Underneath, our indoor robot is open; this part closes it and forms the visible lower rim. Datum: midway between the drive wheels, y rearward, heights from the floor.

- Chassis plate: underside at 84, M4 threads at (±200, ±112), (0, −180), (0, 238).
- Skirt: lower edge at 38, inside outline there 480 × 528, corners R92, front and rear ends arched to R654.
- Tyres: 165 × 45 at x ±185, moving about 6 up and 4 down.
- Below height 22 the casters sweep circles of 101: rear at (±140, 188), front at (±140, −180); the latter can drop by about 12, and then sweep 104 and shift up to 13 rearward.
- Drop sensors look down at (±201, ±202).
- A fan at (0, 195) blows out downward; air enters ahead of the battery.
- Battery cradle: lowest face at 31.

Thresholds are 8 high, so stay at least 15 off the floor. Caretakers remove it for battery changes. It gets wet and is wiped. 2,000 a year.

At 2,000 a year a mould pays, and one shot gives floor, rim, screw columns and grilles. I choose ABS, 2.5 thick.

The floor's underside lies 19 above the ground. The rim rises to 42, tucks 4 inside the skirt and leaves about 0.4 all round at its top. Six deep cups reach up to the chassis plate, so the screw heads sit far above the floor. Their holes are 5.2 for M4, because the far cups' distance scatters by about 1 in moulding.

Tyre openings are 55 × 156. Rear caster openings are 104 round; the front ones are 109 wide and 13 longer, for the shift. Holes of 14 serve the drop sensors. Two fields of nine slots, 4 wide, let air in and out.

Ribs stiffen the floor and reach 29 at most, 2 under the battery cradle. The rim leans 1.5 degrees and cups and ribs taper, so the tray leaves a plain two-part mould without slides.

The part in CadQuery (millimetres):

```python
"""Bottom tray."""

import math
import cadquery as cq

THIN = 2.5
DRAFT = 1
ROOT_R = 0.7
HALF_W = 226
HALF_L = 250
END_R = 640
CORNER_R = 78
HEM_Z = 38
RIM_Z = 19
RIM_OUT = 13.3
TRAY_CUPS = [(x, y) for x in (-200, 200) for y in (-112, 112)] + [(0, -180), (0, 238)]
TRAY_HOLE = 5.2  # for M4: the far cups' distance scatters by 1
LOWER_Z = 84
WHEEL_W = 45
TRACK = 370
CASTER_X, NOSE_Y, REAR_CASTER_Y = 140, -180, 188
FRONT_CASTERS, REAR_CASTERS = ([(x, y) for x in (-CASTER_X, CASTER_X)] for y in (NOSE_Y, REAR_CASTER_Y))
CASTER_WELL = 104
WELL_SHIFT = 13
FLOOR_SENSORS = [(x, y) for y in (-202, 202) for x in (201, -201)]
FAN_AT = (0, 195)


def tan(degrees):
    return math.tan(math.radians(degrees))


def level(z):
    return cq.Workplane("XY", origin=(0, 0, z))


def pegs(z, d, height, draft):
    """Round bosses or core pins at the cups, d across at z and narrower at their far end."""
    cone = cq.Solid.makeCone(d / 2, d / 2 - height * tan(draft), height)
    return level(z).pushPoints(TRAY_CUPS).eachpoint(lambda loc: cone.moved(loc), True)


CORNER = (HALF_W - CORNER_R, math.sqrt((END_R - CORNER_R) ** 2 - (HALF_W - CORNER_R) ** 2) - END_R + HALF_L)
END_ANGLE = math.degrees(math.asin(CORNER[0] / (END_R - CORNER_R)))


def on_corner(angle, out):
    """A point of the right rear corner; angle 90 is where the flat side begins."""
    turn = math.radians(angle)
    return CORNER[0] + (CORNER_R + out) * math.sin(turn), CORNER[1] + (CORNER_R + out) * math.cos(turn)


def plan(out):
    """The tray's outline: flat sides, arched ends and round corners, out beyond a plan of 452 x 500."""
    (ax, ay), (mx, my), (bx, by) = (on_corner(angle, out) for angle in (END_ANGLE, 50, 90))
    return (
        cq.Workplane("XY")
        .moveTo(-ax, -ay)
        .threePointArc((0, -HALF_L - out), (ax, -ay))
        .threePointArc((mx, -my), (bx, -by))
        .lineTo(bx, by)
        .threePointArc((mx, my), (ax, ay))
        .threePointArc((0, HALF_L + out), (-ax, ay))
        .threePointArc((-mx, my), (-bx, by))
        .lineTo(-bx, -by)
        .threePointArc((-mx, -my), (-ax, -ay))
        .close()
    )


TRAY_TOP, TRAY_R, TRAY_INNER_R = HEM_Z + 4, 6, 4


def tray_body(wall, radius):
    return (
        plan(RIM_OUT - wall)
        .extrude(TRAY_TOP - RIM_Z, taper=1.5)
        .rotate((0, 0, 0), (1, 0, 0), 180)
        .translate((0, 0, TRAY_TOP + wall))
        .faces("<Z")
        .edges()
        .fillet(radius)
    )


def bottom_tray_skin():
    # openings
    openings = (
        level(RIM_Z - 1)
        .pushPoints(REAR_CASTERS)
        .circle(CASTER_WELL / 2)
        .pushPoints([(x, y + WELL_SHIFT / 2) for x, y in FRONT_CASTERS])
        .slot2D(WELL_SHIFT + CASTER_WELL + 5, CASTER_WELL + 5, 90)
        .pushPoints(FLOOR_SENSORS)
        .circle(7)
        # air enters in front, and leaves under the fan
        .pushPoints([(x + 8 * k, y) for x, y in ((0, -140), FAN_AT) for k in range(-4, 5)])
        .slot2D(48, 4, 90)
        .extrude(6)
    )
    wheel_openings = (
        level(RIM_Z - 1)
        .pushPoints([(-TRACK / 2, 0), (TRACK / 2, 0)])
        .rect(WHEEL_W + 10, 156)
        .extrude(6)
        .edges("|Z")
        .fillet(8)
    )
    screw_holes = level(LOWER_Z - 5).pushPoints(TRAY_CUPS).circle(TRAY_HOLE / 2).extrude(6)
    return (
        tray_body(0, TRAY_R)
        .union(pegs(RIM_Z + 1, 17, LOWER_Z - RIM_Z - 1, DRAFT))
        .cut(pegs(RIM_Z - 1, 13, LOWER_Z - THIN - RIM_Z + 1, DRAFT))
        .cut(openings)
        .cut(wheel_openings)
        .cut(screw_holes)
    )


def bottom_tray_room():
    floor = RIM_Z + 1
    room = tray_body(THIN, TRAY_INNER_R).cut(pegs(floor, 17, LOWER_Z - RIM_Z - 1, DRAFT))
    for y, reach in ((-100, 184), (140, 84)):  # ribs
        room = room.cut(level(floor).center(0, y).rect(2 * reach, 1.8).extrude(9, taper=0.6))
    for x in (-82, 82):
        room = room.cut(level(floor).center(x, 0).rect(1.8, 380).extrude(8, taper=0.6))
    # the roots of the ribs and cups, inside the floor's own rounded border
    z = RIM_Z + THIN
    roots = cq.selectors.BoxSelector((-215, -250, z - 0.2), (215, 250, z + 0.2), boundingbox=True)
    return room.edges(roots).fillet(ROOT_R)


skin = bottom_tray_skin()
room = bottom_tray_room()

result = skin.cut(room)
```
